A fixed axle carries one wheel of a moving skate and must draw out sideways for repairs. Distances run outward from the inner wall's inner face: that wall, bored 45 mm, fills 0 to 12 mm; a gear's bearing ring, bored 45, fills 12 to 47. Wheel bearings, bored 45, lie at 84 to 112 and 149 to 177, with loose sleeves filling the gaps. The outer wall is bored 50 mm, from 190 to 202, and a cap closes the end at 214. The cap engages a 6 mm roll pin, 16 mm above the axis, that stops rotation. On a poor floor the wheel presses with 74 kN, centred at 128 mm; in a turn on a level floor it carries 37 kN and pushes either way with 22 kN. Plan for 1,200 a year.

Bending governs. The inner wheel bearing lies 92 mm from the middle of the inner wall's seat, which carries 26.3 kN: 2.42 kN m on a 45 mm round makes 271 MPa. Quenched and tempered 42CrMo4 carries that with more than twice the strength in hand; plain structural steel would have little left for shocks.

The axle has one step, at 177 mm, from 44.97 to 51.97 mm. The larger end is outward, so everything slides on from one side and the axle pulls straight out. The step also stops the outer bearing when the wheel pushes outward, and passes that thrust to the cap. It stands 3.5 mm high for this. The corner of a 45 x 85 x 28 mm spherical roller bearing can take up 2 mm, so its flat face may begin only at 49 mm; an end made for a 50 mm bore, less its 0.5 mm chamfer, would stop at 48.97 mm and miss it. The higher step leaves a flat ring about 1 mm wide at worst, on which the 22 kN makes 142 MPa. The outer wall's designer is asked to bore it 52 mm instead of 50, and to widen any other bore around that end by the same 2 mm.

In the outer face, an M12 thread 18 mm deep takes a puller, and a 6 mm hole 9 mm deep holds the roll pin. The end stops 0.5 mm short of the cap, so tightening the cap does not clamp the stack. Both diameters are ground between centres after heat treatment. The centres sit in a 60° centre hole 8.5 mm across in the inner face and a 60° cone 16 mm across at the thread's mouth, which leaves 13 mm of full thread for the puller. No grinding wheel can reach into a sharp corner, so the smaller diameter has a relief groove 2.5 mm wide and 0.3 mm deep at the step. Bending makes about 120 MPa there, less than half of the highest.

The part in build123d (millimetres):

```python
"""Axle. Shoulder on z = 0. The M12 thread takes a puller."""

from build123d import *

PLATE = 12
HALF_WIDTH = 320
WEB_IN = 118
WEB_OUT = WEB_IN + PLATE
WHEEL_X = 186
AXLE_D, AXLE_HEAD_D, SLIP = 45, 52, 0.03  # the step reaches past the bearing's corner
BEARING_WIDTH = 28
GEAR_BEARING_WIDTH = 35
CORE_WALL = 16
SLEEVE_LENGTH = WHEEL_X + CORE_WALL - WEB_OUT - GEAR_BEARING_WIDTH
OUTER_BEARING = CORE_WALL + BEARING_WIDTH + SLEEVE_LENGTH
BEARING_END = OUTER_BEARING + BEARING_WIDTH
AXLE_SHOULDER = WHEEL_X + BEARING_END
KEEPER_X = HALF_WIDTH + PLATE
AXLE_FLOAT = 0.5
ROLL_PIN_D, ROLL_PIN_AT, ROLL_PIN_DEPTH = 6, (0, 16), 9
TAP_DRILL = {4: 3.3, 5: 4.2, 6: 5, 8: 6.8, 10: 8.5, 12: 10.2}
PITCH = {3: 0.5, 4: 0.7, 5: 0.8, 6: 1, 8: 1.25, 10: 1.5, 12: 1.75}


def half_section(*points):
    """The half section of a round piece, from (diameter, z) corners."""
    with BuildSketch(Plane.XZ) as section:
        Polygon(*[(d / 2, z) for d, z in points], align=None)
    return section.sketch


def rims(part, *circles):
    """The round edges at these (diameter, z)."""
    return [e for e in part.edges().filter_by(GeomType.CIRCLE) for d, z in circles
            if abs(2 * e.radius - d) < 0.01 and (e.arc_center - Vector(0, 0, z)).length < 0.01]


def blind_thread(d, depth):
    """A tapped blind hole from z = 0 down, with the drilled room and the drill's point under it."""
    core, drilled = TAP_DRILL[d], depth + 2 * PITCH[d]
    with BuildPart() as hole:
        revolve(half_section((0, 0), (d, 0), (d, -depth), (core, -depth), (core, -drilled), (0, -drilled - 0.3 * core)), Axis.Z)
    return hole.part


def drilled(d, depth):
    """A blind hole from z = 0 down, with the drill's point under it."""
    with BuildPart() as hole:
        revolve(half_section((0, 0), (d, 0), (d, -depth), (0, -depth - 0.3 * d)), Axis.Z)
    return hole.part


def centre_seat(d):
    """A 60 degree cone from z = 0 down, for a grinding machine's centre."""
    with BuildPart() as seat:
        revolve(half_section((0, 0), (d, 0), (0, -d / 2 * 3 ** 0.5)), Axis.Z)
    return seat.part


AXLE_TIP = WEB_IN + 0.5 - AXLE_SHOULDER
AXLE_END = KEEPER_X - AXLE_FLOAT - AXLE_SHOULDER
PULLER_THREAD = 18
CENTRE_D, CENTRE_DRILL, MOUTH_D = 8.5, (4, 7.4), 16  # the axle is ground between centres
RELIEF, RELIEF_DEPTH, RELIEF_RUN, RELIEF_CORNER = 2.5, 0.3, 1.1, 0.8  # the grinding wheel runs out in it

journal, head = AXLE_D - SLIP, AXLE_HEAD_D - SLIP
relief = journal - 2 * RELIEF_DEPTH
with BuildPart() as axle:
    revolve(half_section((0, AXLE_TIP), (journal, AXLE_TIP), (journal, -RELIEF), (relief, RELIEF_RUN - RELIEF), (relief, 0), (head, 0),
                         (head, AXLE_END), (0, AXLE_END)), Axis.Z)
    chamfer(rims(axle, (journal, AXLE_TIP), (head, AXLE_END)), 1)
    chamfer(rims(axle, (head, 0)), 0.5)
    fillet(rims(axle, (relief, 0)), RELIEF_CORNER)
    with Locations((0, 0, AXLE_END)):
        add(blind_thread(12, PULLER_THREAD), mode=Mode.SUBTRACT)
        add(centre_seat(MOUTH_D), mode=Mode.SUBTRACT)
    with Locations((*ROLL_PIN_AT, AXLE_END)):
        add(drilled(ROLL_PIN_D, ROLL_PIN_DEPTH), mode=Mode.SUBTRACT)
    with Locations(Pos(0, 0, AXLE_TIP) * Rot(180, 0, 0)):
        add(drilled(*CENTRE_DRILL), mode=Mode.SUBTRACT)
        add(centre_seat(CENTRE_D), mode=Mode.SUBTRACT)

result = axle.part
```
